Outer end plate of a battery tray that is pushed into a machine sideways, along two rails. It closes the tray, stops it at home and holds it there. Heights are from the tray's underside.

- Tray: a folded 3 mm channel, 342 wide outside and 120 high, with outer bend radii of 6, welded to the plate.
- Rails: 12 thick, from 173 to 185 on each side of the middle. At the home position each has a step facing outward, from height 9 to 42, with an M6 thread at height 27 in its centre.
- A handle of 12 mm bar is welded on, its legs 160 apart at height 55.
- A strap over the battery, 60 wide, comes down outside, with two slots for M5 screws 28 apart at height 100.
- Tray and battery weigh about 150 kg; allow for a 1 g jolt along the rails.

Annual need: 60.

One flat plate can be end wall, stop and fixing at once if it is wider than the tray. It is laser cut from 6 mm S235, which welds well to the thin channel and is thick enough for the strap's M5 threads.

The body is 342 by 120 and follows the channel's section, with lower corners of 6. An ear 17 long and 30 high stands out on each side, from height 12 to 42. It passes 3 above the low part of the rail and meets the step, so the tray stops on steel faces and not on its screws.

A 7.5 mm hole in each ear takes an M6 screw into the rail. The extra play allows for a welded tray that is not quite square. A 1 g jolt is 1.5 kN, or 750 N on an ear 8 mm from its root. That bends it with 750 × 8 / (30 × 6² / 6) = 33 MPa.

The part in build123d (millimetres):

```python
"""Tray face."""

import math
from functools import cache
from typing import NamedTuple
from build123d import *

UP = (0, 0, 1)
RIGHT = (1, 0, 0)
LEFT = (-1, 0, 0)
BACK = (0, 1, 0)
SIDES = (1, -1)
CUT = Mode.SUBTRACT
PITCH = {3: 0.5, 4: 0.7, 5: 0.8, 6: 1, 8: 1.25, 10: 1.5, 12: 1.75, 14: 2, 16: 2, 20: 2.5}


class Holes(NamedTuple):
    """Like holes. kind: plain, stopped (plain and blind), tapped (through), blind (tapped), sunk, counterbored or reamed."""
    at: list
    along: tuple
    d: float
    depth: float
    kind: str = "plain"
    head: tuple = ()  # countersink diameter, or counterbore diameter and depth
    pitch: float = 0


def pair_of(u, centre=(0, 0)):
    return [(centre[0] + s * u, centre[1]) for s in SIDES]


def at_x(x, points):
    return [(x, u, v) for u, v in points]


SKIN = 3
SKIN_BEND = 3
TRAY_HALF = (366, 171)
TRAY_HEIGHT = 120
TRAY_END_T = 6
RAIL_T = 12
RAIL_GAP = TRAY_HALF[1] + 2
TRAY_EAR, TRAY_BOLTS = (17, 30), pair_of(RAIL_GAP + RAIL_T / 2, (0, 27))
STRAP_BOLTS = pair_of(14, (0, 100))
TRAY_END_HOLES = [Holes(at_x(TRAY_END_T, STRAP_BOLTS), LEFT, 5, TRAY_END_T, "tapped")]
TRAY_FIXING = Holes(at_x(TRAY_END_T, TRAY_BOLTS), LEFT, 7.5, TRAY_END_T)


def facing(point, normal, across=None):
    """A place whose z points along the normal."""
    normal = Vector(normal)
    across = Vector(across or (BACK if abs(normal.X) > 0.9 else RIGHT))
    return Location(Plane(tuple(point), x_dir=across - normal * across.dot(normal), z_dir=normal))


def outline(corners):
    """A face through (u, v) or (u, v, radius) corners."""
    spots, runs = [Vector(*c[:2]) for c in corners], []
    for k, corner in enumerate(corners):
        here = spots[k]
        if len(corner) < 3 or not corner[2]:
            runs.append([here])
            continue
        back, on = (spots[k - 1] - here).normalized(), (spots[(k + 1) % len(spots)] - here).normalized()
        half = math.radians(back.get_angle(on)) / 2
        reach = corner[2] / math.tan(half)
        runs.append([here + back * reach, here + (back + on).normalized() * (corner[2] / math.sin(half) - corner[2]), here + on * reach])
    edges = []
    for run, after in zip(runs, runs[1:] + runs[:1]):
        if len(run) == 3:
            edges.append(Edge.make_three_point_arc(*run))
        if (after[0] - run[-1]).length > 1e-6:
            edges.append(Edge.make_line(run[-1], after[0]))
    face = Face(Wire(edges))
    return face if face.normal_at().Z > 0 else -face


def both_sides(half):
    return half + [(-c[0], *c[1:]) for c in reversed(half)]


def prism(face, axis, span, mode=Mode.ADD):
    """Extrudes a sketch over a span of the axis; it lies in YZ, XZ or XY."""
    plane, way = {"X": (Plane.YZ, RIGHT), "Y": (Plane.XZ, BACK), "Z": (Plane.XY, UP)}[axis]
    extrude(Pos(Vector(way) * span[0]) * (plane * face), span[1] - span[0], dir=way, mode=mode)


def core_of(holes):
    """Diameter and full depth of the drill that goes before a blind tap or reamer."""
    if holes.kind == "reamed":
        return holes.d - 0.2, holes.depth + 2
    pitch = holes.pitch or PITCH[holes.d]
    return round(holes.d - pitch + 0.01, 1), holes.depth + 2.5 * pitch


def drill(*sets, blind_reamed=False):
    for holes in sets:
        r, depth = holes.d / 2, holes.depth
        side = [(r, 0), (r, -depth), (0, -depth)]
        if holes.kind == "blind" or holes.kind == "reamed" and blind_reamed:
            core, deep = core_of(holes)
            side = [(r, 0), (r, -depth), (core / 2, -depth), (core / 2, -deep), (0, -deep - 0.3 * core)]
        elif holes.kind == "stopped":
            side = [(r, 0), (r, -depth), (0, -depth - 0.3 * holes.d)]
        elif holes.kind == "sunk":
            side = [(holes.head[0] / 2, 0), (r, r - holes.head[0] / 2), *side[1:]]
        elif holes.kind == "counterbored":
            side = [(holes.head[0] / 2, 0), (holes.head[0] / 2, -holes.head[1]), (r, -holes.head[1]), *side[1:]]
        cutter = Solid.revolve(Plane.XZ * outline([(0, 0), *side]), 360, Axis.Z)
        with Locations(*[facing(p, -Vector(holes.along)) for p in holes.at]):
            add(cutter, mode=CUT)


def tray_end(ears):
    half, (reach, height), z = TRAY_HALF[1], TRAY_EAR, TRAY_BOLTS[0][1]
    ear = [(half, z - height / 2), (half + reach, z - height / 2, 4), (half + reach, z + height / 2, 4), (half, z + height / 2)]
    with BuildPart() as part:
        prism(outline(both_sides([(half, 0, SKIN + SKIN_BEND), *ear * ears, (half, TRAY_HEIGHT, 3)])), "X", (0, TRAY_END_T))
        drill(*TRAY_END_HOLES, *[TRAY_FIXING] * ears)
    return part.part


@cache
def make_tray_face():  # its ears stop on the steps of the rails, and are screwed to them
    return tray_end(True)


result = make_tray_face()
```
